An aluminium pump rotor has to stay centred on a steel shaft at 48,000 rpm while it heats up to 120 °C, and this part joins the two. Taking the top face of the upper bearing's inner ring (15 mm bore, about 20 mm outside) as zero, the shaft's 14.015 mm seat reaches +9 mm, and the rotor's 24.02 mm spigot ends at +11 mm above a loose 1 mm shim, with the rotor's underside at +17.5 mm; a nut clamps rotor, shim, this part and inner ring together with 10 kN. A fixed cap with a 21 mm bore surrounds it up to +4.1 mm, and its screws leave a radius of 19 mm free above that; 1,000 a year, in vacuum.

Aluminium grows more than steel, so a rotor bored to fit the shaft would come loose when hot. Here the hub is a steel cup round the rotor's spigot. From cold to 120 °C the 0.02 mm interference grows by 24 × 13e-6 × 100 = 0.03 mm, and speed adds to it.

It is turned from stainless 420, hardened to 45 HRC, and ground in both bores to match shaft and rotor.

- The lower neck is 20 mm across, which clears the cap by 0.5 mm and rests on the bearing's inner ring. At its chamfered end, 10 kN on 137 mm² gives 73 MPa.
- Above the cap it widens to 30 mm, with a 0.8 mm fillet. The cup is 24 mm inside with 3 mm walls, and grips about 5 mm of spigot.
- The floor at +10 mm carries the shim, and the rim stops 1 mm below the rotor, so the clamp load goes only through the shim.

The part in build123d (millimetres):

```python
"""Rotor hub. A steel cup round the rotor's spigot, which heat and speed swell into it. Its bores are ground to match shaft and rotor.
Drawn at its height in the pump: the top face of the bearing's inner ring, the brief's zero, is at z = 119."""

from build123d import *

UPPER = (15, 32, 9)
UPPER_Z = 110
SEAT_D = 14
HUB_D, HUB_NECK, HUB_Z, HUB_FLANGE_Z, HUB_FLOOR, HUB_TOP = 30, 20, UPPER_Z + UPPER[2], 124, 129, 135.5
SPIGOT_D = 24
SPIGOT_ROOT_R = 0.8
HUB = ([(HUB_NECK, HUB_Z), (HUB_NECK, HUB_FLANGE_Z, -SPIGOT_ROOT_R), (HUB_D, HUB_FLANGE_Z), (HUB_D, HUB_TOP)],
       [(SEAT_D, HUB_Z, 0.5), (SEAT_D, HUB_FLOOR), (SPIGOT_D, HUB_FLOOR), (SPIGOT_D, HUB_TOP, 0.3)])
section = HUB

points = section[0] + section[1][::-1]
with BuildPart() as part:
    with BuildSketch(Plane.XZ) as half:
        Polygon(*[(p[0] / 2, p[1]) for p in points], align=None)
        for d, z, size in (p for p in points if len(p) == 3):
            (chamfer if size > 0 else fillet)(half.vertices().sort_by_distance((d / 2, z, 0))[0], abs(size))
    revolve(axis=Axis.Z)

result = part.part
```
